- Each arm joint has a worm gearbox with a hollow output shaft, and a solid shaft inside it. This part pulls the solid shaft home and covers the open end.
- One part should serve both gearbox sizes:
  - small: hollow shaft 14 mm inside, 24 mm outside, in a case recess 47 mm across;
  - large: 18 mm inside, 28 mm outside, recess 52 mm.
- In both, the recess is 3 mm deep, and the hollow shaft's end stands 0.5 mm above its floor. The solid shaft ends 0.5 mm inside the hollow one and has an M6 thread 15 mm deep.
- Load: the screw's clamping force, up to 6 kN.
- It turns with the shafts at up to 270 rpm, beside a fixed case, where hands and cables may touch it.
- Splashes and dust.
- 40 a year, over both sizes.

A disc across the hollow shaft's end does the pulling. Because the solid shaft stops 0.5 mm short, the disc bears on the hollow shaft only, and the screw draws the inner shaft up until its shoulder seats.

The smaller recess sets the diameter: 46 mm leaves 0.5 mm all round. The same cap covers most of the larger recess too, so one part serves both. It sits on the shaft's end, 0.5 mm above the recess floor, and so turns without rubbing.

The floor is 4 mm thick. Under a 10.5 mm button head, 6 kN shears it at 6,000 / (π × 10.5 × 4) = 45 MPa, which suits 6061. Bending is the harder load, most of all on the larger shaft, whose 18 mm bore opens to about 19 mm at its chamfer. The head presses at a mean radius of 4.3 mm and the shaft bears at 9.5 mm, so the floor on each side of the hole takes 6,000 × (9.5 − 4.3) / 2π = 4,970 N mm. Between hole and shaft it is 6.2 mm wide, and in 6061-T6, with a yield point of 240 MPa, that strip alone gives way at 6.2 × 4² / 4 × 240 = 5,950 N mm; the metal farther out helps. So the floor holds, but the hole's edge yields a little at the first tightening, and the screw must not be drawn beyond 6 kN. An M6 x 16 screw then reaches 11.5 mm into the shaft.

A rim, 7 mm high and 35 mm across inside, surrounds the head. Only its smooth round edge, with a 1 mm chamfer, and the head's crown, 0.3 mm higher, are left turning where a cable might lie. The whole cap is turned from bar.

CAD program (CadQuery, mm):

```python
"""Gearbox cap. Draws the solid shaft into its worm gearbox; the face at z = 0 bears on the hollow shaft's end."""

import cadquery as cq

CLEAR = {3: 3.4, 4: 4.5, 5: 5.5, 6: 6.6, 8: 9, 10: 11, 12: 13.5}

cap = (
    cq.Workplane("XY")
    .circle(23)
    .extrude(7)
    .faces(">Z")
    .edges()
    .chamfer(1)
    .faces(">Z")
    .workplane(origin=(0, 0, 7))
    .cboreHole(CLEAR[6], 2 * 17.5, 7 - 4)
)

result = cap
```
